We need a lid for the right flank of a robot's upper arm. It closes a window 64 x 36 mm that the foundry core leaves.

Take the shoulder axis as datum, x forward and z up the arm. The window's centre is at (-24, 99). Round it the flank has a flat seat, sunk 4 mm. The seat starts at a straight step at z = 70 and ends above at a round step of radius 45.8 about (-27.3, 172), and on both sides of that at a straight step at z = 142. The two corners where these steps meet have a radius of 5.5 mm. In front and behind it runs out to the arm's edges: a hollow arc of R258 and a bow of R720, both tangent to circles of R65 about the datum and R51 about (0, 305), all 1.5 mm further in at this flank.

The lid should finish flush. It is in plain view, gets knocked by hands and tools, and carries no other load. Gaps must stay under 1 mm to keep wires out (IP40). It has to come off for service. 1,500 a year.

The seat is flat and sunk 4 mm, so a flat 4 mm sheet finishes flush without any forming. I laser cut it from 5052 aluminium, which is light and takes paint well; a moulding tool for a flat lid would bring nothing.

The outline follows the arm's two arcs at the flank. It stays 0.7 mm clear of the straight steps and the round one, which is under the 1 mm limit and leaves room for paint. Corners are rounded at 3.5 mm, which leaves 0.6 mm at the seat's two 5.5 mm corners. The mill then rounds the outer edge at 2 mm, because hands meet it.

Four M4 countersunk screws sit outside the window, two above and two below, so nothing stands proud of the flank. Each countersink goes about 2.2 mm deep and leaves 1.8 mm of straight hole under the head. In a 3 mm sheet only 0.8 mm would be left.

The model, in FreeCAD:

```python
"""Right arm plate.

The origin is on the shoulder axis, in the plane of the seat: x is forward, y up the arm (the brief's z), z out of the flank.
"""

import math
import FreeCAD as App
import Part
from FreeCAD import Vector

UPPER_ARM = 305
DRAFT = 1.5  # of castings and mouldings
LEAN = math.tan(math.radians(DRAFT))
CLEARANCE = {2.5: 2.9, 3: 3.4, 4: 4.5, 5: 5.5, 6: 6.6, 8: 9, 10: 11}
SEAM_GAP = 0.7
# discs: x, z, r
DRUM, KNUCKLE = (0, 0, 65), (0, UPPER_ARM, 51)
ARM_FRONT_R, ARM_BACK_R = -258, 720  # hollow in front, bowed behind
ARM_SIDE = 57
ARM_EDGE = 3
BELLY = (-27.3, 172, 45.5)  # the seat's round step is 0.3 outside it
PLATE_FROM, PLATE_TO, PLATE_THICK = 70, 142, 4
PLATE_SCREWS = [(10, 128), (22, 78), (-67, 126), (-60, 78)]


def bean(low, high, inset=0):
    """The upper arm's outline: two discs joined by a hollow arc in front and a full one behind."""
    low_x, low_z, low_r = low
    high_x, high_z, high_r = high
    a, b = Vector(low_x, low_z, 0), Vector(high_x, high_z, 0)
    span, along = (b - a).Length, (b - a).normalize()
    arcs = []
    for radius in (ARM_FRONT_R, ARM_BACK_R):
        to_a, to_b = abs(radius - low_r), abs(radius - high_r)
        foot = (to_a**2 - to_b**2 + span**2) / (2 * span)
        centre = a + along * foot + Vector(along.y, -along.x, 0) * math.sqrt(to_a**2 - foot**2)
        arcs.append([centre + (p - centre).normalize() * abs(radius - inset) for p in (a, (a + b) * 0.5, b)])
    front, back = arcs
    top = (front[2], b + along * (high_r - inset), back[2])
    bottom = (back[0], a - along * (low_r - inset), front[0])
    return Part.Face(Part.Wire([Part.Arc(*arc).toShape() for arc in (front, top, back[::-1], bottom)]))


def arm_outline(inset):
    return bean(DRUM, KNUCKLE, inset)


def plate_blank(inset, gap):
    """The plate between the arm's two arcs, the straight steps and the round one; gap is the clearance to the steps."""
    blank = arm_outline(inset).extrude(Vector(0, 0, PLATE_THICK))
    band = Part.makeBox(UPPER_ARM, PLATE_TO - PLATE_FROM - 2 * gap, PLATE_THICK + 2,
                        Vector(-UPPER_ARM / 2, PLATE_FROM + gap, -1))
    x, z, r = BELLY
    step = Part.makeCylinder(r + 0.3 + gap, PLATE_THICK + 2, Vector(x, z, -1))
    return blank.common(band).cut(step)


plate = plate_blank(ARM_SIDE * LEAN, SEAM_GAP)
corners = [e for e in plate.Edges if abs(e.CenterOfMass.z - PLATE_THICK / 2) < 0.01]
plate = plate.makeFillet(ARM_EDGE + 0.5, corners)
rim = [e for e in plate.Edges if e.CenterOfMass.z > PLATE_THICK - 0.01]
plate = plate.makeFillet(ARM_EDGE - 1, rim)

hole_r, sink_r = CLEARANCE[4] / 2, 4.48
sink_depth = sink_r - hole_r  # 90 degree countersink
for x, z in PLATE_SCREWS:
    plate = plate.cut(Part.makeCylinder(hole_r, PLATE_THICK + 2, Vector(x, z, -1)))
    plate = plate.cut(Part.makeCone(hole_r, sink_r, sink_depth, Vector(x, z, PLATE_THICK - sink_depth)))

result = plate
Part.show(result)
```
